A linear slide's 12 kg carriage runs on grooved track rollers, and this piece is the track they run on. It lies in a round 10 mm seat along the flank of a 500 mm aluminium beam; the seat's lips reach 2 mm past its centre and are closed over it. The grooves suit a 10 mm round and touch it 30 degrees above and below its middle, on the exposed side. One roller brings up to 69 N of weight, at up to 1 m/s, and the carriage is fed on from the beam's end. The halls are dry, the track gets a little oil, and 2,000 are needed a year at low cost.

The grooves and the seat settle a 10 mm round, as long as the beam. What remains is the surface. With contact at 30 degrees, 69 N of weight becomes 69/sin 30 = 138 N on one small spot that is rolled over again and again. Soft bar or bare aluminium would wear into a track there, so I take hardened shafting.

It is sold ready to size, which suits the cost: the shop only cuts it off, faces it and chamfers the ends. Flats, holes or threads would mean cutting into the hard skin, and the closed lips already hold the shaft.

Both ends get a 1 mm chamfer. It brings the end face down to 8 mm, so that a groove climbs on without catching an edge when the carriage is fed on.

The model, in build123d:

```python
"""Large shaft."""

from types import SimpleNamespace as Sizes
from build123d import *

RAIL_40 = Sizes(
    name="Large", side=40, length=500, corner=2, place=(0, 0), angle=0,
    slot=10, slot_lip=4, slot_inside=21, slot_depth=13,
    centre_vee=0.5,
    bore=6.8, web=2.5, wall=2.5, void_height=29, pad=1.5, pad_height=10,  # tapping size of M8
    shaft=10, shaft_centres=50, shaft_chamfer=1, rib=14, rib_wrap=2, rib_root=2, edge=0.6,
)
ON_BASE = (Align.CENTER, Align.CENTER, Align.MIN)
r = RAIL_40

with BuildPart() as rod:
    Cylinder(r.shaft / 2, r.length, align=ON_BASE)
    chamfer(rod.edges().filter_by(GeomType.CIRCLE), r.shaft_chamfer)

result = rod.part
```
